A depth camera looks out through the brow of our warehouse robot's front cover. It needs a dark window that keeps dust out and hides the camera. Quantity: 2,000 a year.

Measure from the body's vertical axis and the floor. The cover's outside radius is 469.5 mm at height 170, 465 at 216, 448 at 236 and 402 at 242, with straight slopes between. Its wall is 4 mm. The opening is 144 mm wide at height 232, about 1.5 mm wider at 188, and open below 188.

The camera's flat face is 90 x 25 mm, centred at height 204, 451 mm ahead of the axis. A rib under the cover's top has its outer face at radius 436.4. Sideways there is room for 110 mm each side of the middle.

The window must close a curved opening from inside without touching the camera. I mould it in smoked polycarbonate: dark to the eye, clear enough for the camera, and able to take a knock.

It copies the cover's inner surface with a 0.05 mm gap and is 2.45 mm thick. A flat pane would not seat on that curve. At 168 mm wide it laps the opening by at least 11 mm each side for bonding.

At the top it turns the shoulder and runs about 8 mm along the underside of the roof, which gives a bonding land above the opening. It ends at radius 438, 1.6 mm clear of the rib. The lower edge stops level with the brow at 188 and takes the gate.

The camera keeps nearly 9 mm of air in the middle and about 3 mm at its upper corners.

The model, in FreeCAD:

```python
"""Camera window."""

import math
import FreeCAD as App
import Part
from FreeCAD import Vector

BODY_R, BODY_W, CORNER_R = 475, 375, 50
SKIRT_Z, COVER_TOP = 66, 243
COVER_LEVELS = [(SKIRT_Z, BODY_R, BODY_W), (166, 471, 373), (170, 469.5, 372.9), (216, 465, 372), (236, 448, 371), (242, 402, 368), (COVER_TOP, 399, 367)]
COVER_WALL = 4
BROW_Z = 188
WINDOW_W = 144
PANE = 2.5
PANE_EDGE_R = 438


def polar(r, angle, about=(0, 0)):
    return about[0] + r * math.cos(math.radians(angle)), about[1] + r * math.sin(math.radians(angle))


def outline(z, r, w, corner):
    x = math.sqrt((r - corner) ** 2 - (w - corner) ** 2)
    angle = math.degrees(math.atan2(w - corner, x))
    start, middle, edges = polar(r, angle), polar(corner, (angle + 90) / 2, (x, w - corner)), []
    for i in (1, -1):
        a, b, c, d, e, f, g = [
            Vector(i * u, i * v, z)
            for u, v in (
                (start[0], -start[1]), (r, 0), start, middle, (x, w), (-x, w), (-middle[0], middle[1])
            )
        ]
        h = Vector(-i * start[0], i * start[1], z)
        edges.append(Part.Arc(a, b, c).toShape())
        edges.append(Part.Arc(c, d, e).toShape())
        edges.append(Part.LineSegment(e, f).toShape())
        edges.append(Part.Arc(f, g, h).toShape())
    return Part.Wire(edges)


def hull(levels, inset=0):
    """The body lofted through its levels. With an inset: the room that far inside it, open below."""
    slopes = [math.atan2(a[1] - b[1], b[0] - a[0]) for a, b in zip(levels, levels[1:])]
    wires = []
    for k, ((z, r, w), below, above) in enumerate(zip(levels, [0, *slopes], [*slopes, math.pi / 2])):
        lean, depth = (below + above) / 2, inset / math.cos((above - below) / 2)
        wires.append(outline(z - (depth * math.sin(lean) if k else bool(inset)), r - depth * math.cos(lean), w - inset, CORNER_R - inset))
    return Part.makeLoft(wires, True, True)


part = hull(COVER_LEVELS, COVER_WALL + 0.05)
part = part.common(Part.makeBox(BODY_R - 400, WINDOW_W + 2 * 12, COVER_TOP - BROW_Z, Vector(-BODY_R, -WINDOW_W / 2 - 12, BROW_Z)))
part = part.cut(hull(COVER_LEVELS, COVER_WALL + PANE))
part = part.cut(Part.makeCylinder(PANE_EDGE_R, COVER_TOP))

result = part.removeSplitter()
Part.show(result)
```
